Each rotor of a toy drone is driven by a gearbox and a lying motor inside a hollow arm. This part closes the arm from above; one of the four is used upside down.

Datum: where rotor axis (z) and motor axis (x) cross; x points outward.

- The lower half meets it at z = 0.8. Its outline is a 21.5 drum with an arm 12.5 wide, back to x = −57.
- Gearbox: a 9 mm collar rises through the top. At its foot a shoulder, 10 mm across, bears on the roof from inside at z = 6.05. Three tabs, 3.6 wide and 120 degrees apart from +x, reach radius 10.6 and z = 2.9.
- Motor: 8.5 diameter, x = −9 to −29. It gives off 1.4 W and must not lift.
- Screws of 1.4, with 2.7 heads, go in at (−12, ±8).
- At x = −52.5 comes either a 1.7 screw with a 3.2 head or a 3.3 post from the chassis.
- Rotor wash blows down on the part. Thrust is 0.46 N.
- 400,000 a year, as light as possible.

Four per craft justify one mould for all positions, so the root has to suit both fastenings. A 3.5 mm well with a 0.75 mm floor takes either the screw's head or the chassis post.

The shell is PP with 0.75 mm walls, injection moulded with a straight pull and 1 degree of draft on its sides, 0.6 in the root's well and the screws' counterbores. The arm's top is at z = 5.3, which leaves 0.3 mm over the motor. A small rib inside reaches down to the can at x = −24.7 and keeps it from lifting.

The drum rises to z = 6.8 round a 9.2 mm hole for the collar. Three notches, 3.8 mm wide, fit over the gearbox's tabs and keep it from turning.

Heat leaves with the rotor's wash. Eight slots ring the collar, two slots of 7.4 × 1.5 mm lie over the motor, and smaller openings follow toward the root.

Two ears beside the drum hold the screws close to the gearbox. Their heads sit in counterbores at z = 1.8, so a short screw reaches the lower half. These counterbores are 2.9 mm deep and would grip the mould's pins if their walls were straight, so they widen from 2.8 mm across at the seat to 2.86 mm at the top.

CAD program (CadQuery, mm):

```python
"""Arm top."""

import math
import cadquery as cq

DRAFT, PIN_DRAFT, SHUT_OFF = 1, 0.6, 3  # the last where a mould's halves shut on each other
ARM_L, ARM_W, ARM_H, ARM_EDGE = 57, 12.5, 10.6, 2.2
SEAM = 0.8
ARM_WALL = 0.75
POD_R, POD_RIM, POD_TOP, POD_TOP_R = 10.75, 3, 6.8, 5.5
EARS, EAR_D, EAR_TOP, EAR_SEAT = ((-12, 8), (-12, -8)), 4.6, 4.7, 1.8
TABS = 3
TAB_W = 3.6
VENTS, VENT_R, VENT_L, VENT_W = 8, 7.9, 3.8, 1.3
LONG_SLOT_X, CROSS_SLOT_XS, DOT_XS, SLOT_Y = -16.2, (-23.2, -26.2), (-33.4, -36.6, -39.8), 3.1
ROOT_X = -52.5
WELL_D = 3.5
CRADLE_X = -24.7
COLLAR_D = 9
MOTOR_D = 8.5
SMALL_SCREW, LARGE_SCREW = 1.4, 1.7


def posts(places, diameter, start, end, taper=PIN_DRAFT):
    """Round posts with draft, as wide as the diameter at their free end."""
    return (
        cq.Workplane("XY", origin=(0, 0, end))
        .pushPoints(places)
        .circle(diameter / 2)
        .extrude(start - end, taper=-taper)
    )


def pod_form(inset):
    """Drum and arm of the shell as one solid, from the seam up; with an inset, the room inside it."""
    r = POD_R - inset
    start = SEAM - bool(inset)
    end = POD_TOP - inset
    drum = (
        cq.Workplane("XZ")
        .polyline([
            (0, start),
            (r, start),
            (r - 0.03 * POD_RIM, POD_RIM - 0.58 * inset),
            (POD_TOP_R - 0.3 * inset, end),
            (0, end),
        ])
        .close()
        .revolve(360, (0, 0, 0), (0, 1, 0))
    )
    length = ARM_L - 4 - 3 * inset
    arm = (
        cq.Workplane("XY", origin=(-ARM_L + inset + length / 2, 0, start))
        .rect(length, ARM_W - 2 * inset)
        .extrude(ARM_H / 2 - inset - start, taper=DRAFT)
        .edges("|X and >Z")
        .fillet(ARM_EDGE - inset)
    )
    return drum.union(arm)


def tab_notches(floor, mouth, width, lean=SHUT_OFF):
    """Notches in the drum's wall, as wide as the width at their floor."""
    spread = 2 * (floor - mouth) * math.tan(math.radians(lean))
    return (
        cq.Workplane("XY", origin=(0, 0, mouth))
        .polarArray(POD_R - 0.4, 0, 360, TABS)
        .rect(2.4 + spread, width + spread)
        .extrude(floor - mouth, taper=lean)
    )


def ears(diameter, inward):
    """Screw ears, each drawn on into the corner between drum and arm."""
    plan = cq.Workplane("XY", origin=(0, 0, SEAM))
    for x, y in EARS:
        plan = plan.pushPoints([(x + inward / 2, y - math.copysign(inward / 2, y))]).slot2D(
            inward * math.sqrt(2) + diameter, diameter, -math.copysign(45, y)
        )
    return plan.extrude(EAR_TOP - SEAM, taper=DRAFT)


# vents and slots, and the collar's opening
openings = (
    cq.Workplane("XY", origin=(0, 0, SEAM + 1))
    .circle(COLLAR_D / 2 + 0.1)
    .polarArray(VENT_R, 180 / VENTS, 360, VENTS)
    .slot2D(VENT_L, VENT_W)
    .pushPoints([(LONG_SLOT_X, y) for y in (SLOT_Y, -SLOT_Y)])
    .slot2D(7.4, 1.5)
    .pushPoints([(x, y * 0.8) for y in (SLOT_Y, -SLOT_Y) for x in CROSS_SLOT_XS])
    .slot2D(3.8, 1.1, 90)
    .pushPoints([(x, y) for y in (SLOT_Y, -SLOT_Y) for x in DOT_XS])
    .circle(0.6)
    .extrude(POD_TOP)
)

cradle_top = (ARM_H - ARM_WALL) / 2
cradle = (
    cq.Workplane("XY", origin=(CRADLE_X, 0, MOTOR_D / 2))
    .box(0.8, 3, cradle_top - MOTOR_D / 2, centered=(True, True, False))
    .edges("|Z")
    .fillet(0.2)
)

shell = (
    pod_form(0)
    .union(ears(EAR_D, 1.2))
    .cut(pod_form(ARM_WALL))
    .cut(tab_notches(POD_RIM + 0.1, 0, TAB_W + 0.2))
    .cut(openings)
    .union(posts([(ROOT_X, 0)], WELL_D + 2 * ARM_WALL, (ARM_H - ARM_WALL) / 2, SEAM))
    .union(cradle)
    # the well at the shell's root, up from the seam, and the screw's hole in its floor
    .cut(posts([(ROOT_X, 0)], WELL_D, ARM_H, SEAM + ARM_WALL))
    .cut(posts([(ROOT_X, 0)], LARGE_SCREW + 0.1, SEAM + 1, SEAM - 1, 0))
    # counterbores with draft for the screws' heads, and the screws' holes in their floors
    .cut(posts(EARS, 2.8, EAR_TOP + 1, EAR_SEAT))
    .cut(posts(EARS, SMALL_SCREW + 0.1, EAR_SEAT + 1, SEAM - 1, 0))
)

result = shell
```
